A sausage stuffer's crank turns a nylon bevel pinion through this shaft. All positions are along the shaft, from the crossing point of the two gear axes.

- Pinion: from 14.5 to 38 mm. Its tooth roots lie 8 mm from the axis at 19 mm and 14 mm at 33.5 mm. It must neither slip nor pull off.
- Two plain bushes of 14 mm bore: 38.1 to 50.1 mm and 65.1 to 77.1 mm.
- Crank hub: 77.5 to 92.5 mm, with a 10 mm square hole. It comes off for packing.
- An M5 x 16 wing screw holds the hub on, through a 4 mm arm and a 0.5 mm washer on the hub's outer face.
- Torque: 9.5 N·m at worst.
- Splashed and wiped, lightly greased.
- Quantity: 20,000 a year.

Torque enters by a square and leaves through nylon, so the two ends differ. The blank is cold headed from C10C steel, which upsets a large head without cutting away bar.

The head swells from a 7.5 mm nose to 21 mm in a smooth cone that follows the rising tooth roots, and ends in a knurl from 33.5 to 38 mm. The pinion is moulded round it. The knurl sits at the widest place, where the torque loads it least, and the cone has no sharp step to start a crack.

The journal is ground to 13.95 mm for the bushes. The square is milled to 9.8 mm across flats, 0.2 under the hub's hole; 9.5 N·m gives it about 50 MPa in shear.

The shaft ends at 92 mm, 0.5 mm inside the hub's face, so the wing screw clamps the hub and not the shaft's end. The M5 thread is 14 mm deep and the screw enters 11. Zinc plating protects the steel.

CAD program (CadQuery, mm):

```python
"""Pinion shaft. Its nose and knurl are moulded into the pinion, well under the roots of the teeth; the square drives the shaft"""

import cadquery as cq

BOSS_Y = 39.1
BOSS_L = 37
BUSH_FLANGE_T = 1
PINION_BACK = 38
SHAFT_D, KNURL_D, KNURL_FROM, NOSE_D, NOSE_FROM = 13.95, 21, 33.5, 7.5, 19  # a tapered nose and a knurl in the pinion
SQUARE = 10
SQUARE_PLAY = 0.2
END_PLAY = 0.4
WING_D = 5
WING_PITCH = 0.8
WING_TAP = 14
WING_DRILL = 17
HUB_L = 15
EDGE = 0.5
HUB_Y = BOSS_Y + BOSS_L + BUSH_FLANGE_T + END_PLAY
SHAFT_END = HUB_Y + HUB_L - 0.5
SHAFT_HEAD = [(0, NOSE_FROM), (NOSE_D / 2 - 1, NOSE_FROM), (NOSE_D / 2, NOSE_FROM + 1), (KNURL_D / 2, KNURL_FROM), (KNURL_D / 2, PINION_BACK)]

around_square = (
    cq.Workplane("XY", origin=(0, 0, HUB_Y))
    .circle(SHAFT_D)
    .rect(SQUARE - SQUARE_PLAY, SQUARE - SQUARE_PLAY)
    .extrude(HUB_L)
)

shaft = (
    cq.Workplane("XZ")
    .polyline([*SHAFT_HEAD, (SHAFT_D / 2, PINION_BACK), (SHAFT_D / 2, SHAFT_END - EDGE), (SHAFT_D / 2 - EDGE, SHAFT_END), (0, SHAFT_END)])
    .close()
    .revolve(360, (0, 0), (0, 1))
    .cut(around_square)
    .faces(">Z").workplane(origin=(0, 0, SHAFT_END)).hole(WING_D, WING_TAP)
    .faces(">Z").workplane(origin=(0, 0, SHAFT_END)).hole(WING_D - WING_PITCH, WING_DRILL)
)

result = shaft
```
